Four cable leads with plugs of 10 × 12 mm and an earth wire run through this piece, which joins a robot's roll drive to its wrist fork and needs 400 a year. Measured from its rear face, the drive's hub has a spigot Ø60 × 3, with a cable tube's flange 3 mm thick on top that must be held in place, eight M5 threads on Ø96 at 10° to each side of the diagonals and a Ø4 dowel at radius 48, on the left as one looks forward; the fork's face is 225 mm ahead, with an Ø60 recess 3 mm deep, six M5 threads on Ø40, one of them at the top, and a Ø4 dowel at radius 36, also on the left. At the bottom of its rim, 6 mm ahead of the rear face, the piece needs a hole Ø3 × 3 for one pin of the gauge that sets the roll joint to zero; the other pin goes into the drive's housing. It carries about 75 N m of bending at rest, twice that in a hard stop, and 98 N m of twist.

Bending and twist together with a cable way suggest a tube. Ø68 outside and Ø54 inside gives a section modulus of 18,600 mm³, so even 150 N m causes only 8 MPa. Stiffness and a wall that casts well set the 7 mm. A356, sand cast round one straight core, keeps it light.

The rear flares to an Ø118 flange, 12 mm thick, for the screws on Ø96. Four scallops on the diagonals make room for the heads and a key, each serving two screws. An Ø60 bore, 6.3 mm deep, centres on the hub and traps the cable tube's flange with 0.3 mm to spare.

The front is closed by a floor, 14.8 mm thick with its spigot, that has an Ø26 hole for the leads. Its six screws are turned in from behind, down the tube, so the fork must be joined before the neck goes on the robot. In return no screw heads show there, and the fork end needs only an Ø88 collar.

The front spigot is 2.8 mm high. At 3 mm, the depth of the fork's recess, it could bottom before the collar's face seats; the 0.2 mm between them is for the tolerances of both.

The part in OpenSCAD (millimetres):

```openscad
// Forearm neck. x runs forward along the roll axis, y to the left and z up; the rear face lies at x = 200.

$fn = 96;

eps = 0.01;
fine = 192;  // facets of the large rounds

STOCK = 3;
LEAD = 0.5;
PLAY = 0.04;
CLEAR = 5.5;  // clearance hole of an M5 screw
ZERO_PIN = 3;
DOWEL = 4;
NECK_X = [200, 425];
NECK_D = 68;
NECK_BORE = 54;
NECK_FLANGE = 118;
NECK_END = 12;
NECK_PILOT = 60;
COLLAR_D = 88;

function polar(r, angle) = r * [cos(angle), sin(angle)];
function ring(count, d, start = 0) = [for (k = [0 : count - 1]) polar(d / 2, start + 360 * k / count)];

SCALLOPS = ring(4, 130, 45);
NECK_SCREWS = [for (a = [45, 135, 225, 315], b = [-10, 10]) polar(48, a + b)];
FORK_SCREWS = ring(6, 40, 30);
NECK_DOWEL = [48, 0];
FORK_DOWEL = [36, 0];
NECK_SPIGOT = 2.8;  // height of the front spigot: the fork's recess is 3 deep, so the collar's face seats first

FRONT = NECK_X[1] + NECK_SPIGOT;
SCALLOP_FLOOR = NECK_X[0] + NECK_END;
NECK_FLOOR = NECK_X[1] - NECK_END;

// The arc of radius r that rounds corner p between its neighbours a and b.
function rounded(a, p, b, r, steps = 12) =
    let (u = (a - p) / norm(a - p),
         v = (b - p) / norm(b - p),
         half = acos(u * v) / 2,
         m = (u + v) / norm(u + v),
         c = p + m * r / sin(half),
         mid = atan2(-m[1], -m[0]),
         turn = sign(u[1] * v[0] - u[0] * v[1]) * (90 - half))
    [for (k = [0 : steps]) c + polar(r, mid + turn * (2 * k / steps - 1))];

// Stands its children's z axis along x; their x and y become y and z.
module along_x() {
    rotate([90, 0, 90]) children();
}

// A drilled hole with a 140 degree point, going up from z = 0.
module drilled(d, depth) {
    rotate_extrude()
        polygon([[0, -eps], [d / 2, -eps], [d / 2, depth], [0, depth + d / 2 / tan(70)]]);
}

// A reamed hole, drilled 1.5 past the reamer.
module reamed(d, depth) {
    translate([0, 0, -eps]) cylinder(d = d, h = depth + eps);
    drilled(d - 0.2, depth + 1.5);
}

// Outside of the neck, as (radius, level) along the roll axis.
module neck_skin() {
    flange = [NECK_FLANGE / 2, 214];
    shoulder = [55, 252];
    waist = [NECK_D / 2, 304];
    collar_foot = [NECK_D / 2, 396];
    collar = [COLLAR_D / 2, 404];
    collar_face = [COLLAR_D / 2, NECK_X[1]];
    spigot = (NECK_PILOT - PLAY) / 2;

    rotate_extrude($fn = fine)
        polygon(concat(
            [[0, NECK_X[0]], [NECK_FLANGE / 2, NECK_X[0]], flange],
            rounded(flange, shoulder, waist, 50),
            rounded(shoulder, waist, collar_foot, 50),
            rounded(waist, collar_foot, collar, 5),
            rounded(collar_foot, collar, collar_face, 5),
            [collar_face, [spigot, NECK_X[1]], [spigot, FRONT - LEAD], [spigot - LEAD, FRONT], [0, FRONT]]
        ));
}

// Rear pilot seat, cable room and front bore.
module neck_room() {
    pilot = NECK_PILOT / 2;
    room = NECK_BORE / 2;
    rotate_extrude($fn = fine)
        polygon([
            [0, NECK_X[0] - eps],
            [pilot + LEAD + eps, NECK_X[0] - eps],
            [pilot, NECK_X[0] + LEAD],
            [pilot, NECK_X[0] + 6.3],
            [room, NECK_X[0] + 6.3],
            [room, NECK_FLOOR - STOCK],
            [25, NECK_FLOOR - STOCK],
            [25, NECK_FLOOR],
            [13, NECK_FLOOR],
            [13, FRONT - LEAD],
            [13 + LEAD + eps, FRONT + eps],
            [0, FRONT + eps]
        ]);
}

// Room for the screw heads behind the flange, with a milled seat.
module scallop(at) {
    translate([0, 0, SCALLOP_FLOOR + STOCK])
        linear_extrude(300 - SCALLOP_FLOOR - STOCK)
            hull() {
                translate(at) circle(26, $fn = fine);
                translate(1.5 * at) circle(51, $fn = fine);
            }
    translate([at[0], at[1], SCALLOP_FLOOR]) cylinder(d = 50, h = 6);
}

difference() {
    along_x() difference() {
        neck_skin();
        neck_room();

        for (at = SCALLOPS) scallop(at);

        for (at = NECK_SCREWS)
            translate([at[0], at[1], NECK_X[0] - eps]) cylinder(d = CLEAR, h = NECK_END + 1);
        translate([NECK_DOWEL[0], NECK_DOWEL[1], NECK_X[0]]) reamed(DOWEL, 6);

        for (at = FORK_SCREWS)
            translate([at[0], at[1], NECK_FLOOR - 1]) cylinder(d = CLEAR, h = FRONT - NECK_FLOOR + 2);
        translate([FORK_DOWEL[0], FORK_DOWEL[1], NECK_X[1]]) mirror([0, 0, 1]) reamed(DOWEL, 6);
    }

    // zero hole
    translate([NECK_X[0] + 6, 0, -NECK_FLANGE / 2]) drilled(ZERO_PIN, ZERO_PIN);
}
```
